The tray is the body of a hot plate's heated head. It holds insulation and heating plate, and the lid closes on its rim.

Datum: vertical axis and underside, y to the rear.
- Lid: rim 270 mm square, at height 46.
- Inner deck: 267.6 mm square, fits inside the walls.
- M4 screws through the walls, height 23: front and rear at x ±112; both sides at y = -112, 0, 112. They hold deck, finger guard and, by the rear two on each side, the lid's hinges.
- Support posts: M5 studs at x ±78, y ±105.
- Heating plate: four feet at x ±65, y ±65, with 6.5 mm spigots through the floor. They move 0.6 mm outward when hot.
- Leads: grommet for a 20 mm hole, on the axis.

Plate and load weigh 46 N. A 30 N rearward push on the open lid acts at height 318. The plate reaches 300 °C. 300 a year.

The heat calls for stainless 304, which needs no coating. A 1 mm sheet is laser cut, folded into a box of 270 x 270 x 46 mm and passivated.

The front and rear walls run the full width and cover the edges of the side walls, so no cut edge shows from the front. Inside, 268 mm leaves the deck 0.2 mm a side.

The heating plate's feet stand over four slots of 9 x 7 mm that point at the centre. Along the slot a 6.5 mm spigot can move 1.25 mm each way, twice the 0.6 mm it needs. Across it has only 0.25 mm, so the growing plate stays centred.

If one hinge takes the whole push on the lid, its two screws, 112 mm apart, see 30 × (318 - 23) / 112 = 79 N each, one up and one down. The ten wall holes are 5 mm for M4, because they must line up with other folded pieces. The posts' studs are pressed into 5 mm holes.

CAD program (FreeCAD, mm):

```python
"""Tray."""

import math
import FreeCAD as App
import Part
from FreeCAD import Vector

THIN = 1  # sheet of the head
PLAY = 0.2
POSTS = (156, 210)
TRAY_GROMMET = 20
HEAD, TRAY_H = 270, 46
GUARD_H = 34
GUARD_DROP = 6
GUARD_SCREWS = 224
MOUNT_PITCH = 130
MOUNT_SLOT = (9, 7)
WIDE = 5
GUARD_Z = TRAY_H - GUARD_DROP - GUARD_H / 2
ORIGIN, X, Y, Z = Vector(0, 0, 0), Vector(1, 0, 0), Vector(0, 1, 0), Vector(0, 0, 1)


def folded(size, t, sides, ends):
    """A square floor with four walls bent up at a radius of t; sides and ends are (length, height)."""
    floor = size - 4 * t
    centre = Vector(floor / 2, -floor / 2, 2 * t)
    diagonal = Vector(math.sqrt(0.5), 0, -math.sqrt(0.5))
    outer = Part.Arc(centre - Z * (2 * t), centre + diagonal * (2 * t), centre + X * (2 * t))
    inner = Part.Arc(centre + X * t, centre + diagonal * t, centre - Z * t)
    section = Part.Wire([
        outer.toShape(),
        Part.makeLine(centre + X * (2 * t), centre + X * t),
        inner.toShape(),
        Part.makeLine(centre - Z * t, centre - Z * (2 * t)),
    ])
    bend = Part.Face(section).extrude(Y * floor)

    box = Part.makeBox(floor, floor, t, Vector(-floor / 2, -floor / 2, 0))
    pieces = []
    for turn, (length, height) in enumerate((sides, ends, sides, ends)):
        wall = Part.makeBox(t, length, height - 2 * t, Vector(size / 2 - t, -length / 2, 2 * t))
        pieces += [piece.rotated(ORIGIN, Z, 90 * turn) for piece in (bend, wall)]
    return box.multiFuse(pieces).removeSplitter()


def lapped_box(size, height):
    """End walls of the full width cover the edges of the side walls."""
    return folded(size, THIN, (size - 2 * (THIN + PLAY), height), (size, height))


def slot(length, width, height):
    """A slot along x, centred on the origin, of the given overall length."""
    r = width / 2
    c = length / 2 - r
    outline = Part.Wire([
        Part.makeLine(Vector(-c, -r, 0), Vector(c, -r, 0)),
        Part.Arc(Vector(c, -r, 0), Vector(c + r, 0, 0), Vector(c, r, 0)).toShape(),
        Part.makeLine(Vector(c, r, 0), Vector(-c, r, 0)),
        Part.Arc(Vector(-c, r, 0), Vector(-c - r, 0, 0), Vector(-c, -r, 0)).toShape(),
    ])
    return Part.Face(outline).extrude(Z * height)


tray = lapped_box(HEAD, TRAY_H)

# Holes in the floor
holes = [Part.makeCylinder(TRAY_GROMMET / 2, THIN)]
for x in (-POSTS[0] / 2, POSTS[0] / 2):
    for y in (-POSTS[1] / 2, POSTS[1] / 2):
        holes.append(Part.makeCylinder(5 / 2, THIN, Vector(x, y, 0)))
mount = slot(*MOUNT_SLOT, THIN).translated(Vector(MOUNT_PITCH / math.sqrt(2), 0, 0))
for angle in (45, 135, 225, 315):  # the mounts slide outward as the platen grows
    holes.append(mount.rotated(ORIGIN, Z, angle))

# Holes in the walls, each pin through two opposite walls
through = HEAD + 2 * THIN
for y in (-GUARD_SCREWS / 2, 0, GUARD_SCREWS / 2):
    holes.append(Part.makeCylinder(WIDE / 2, through, Vector(-through / 2, y, GUARD_Z), X))
for x in (-GUARD_SCREWS / 2, GUARD_SCREWS / 2):
    holes.append(Part.makeCylinder(WIDE / 2, through, Vector(x, -through / 2, GUARD_Z), Y))

result = tray.cut(holes)
Part.show(result)
```
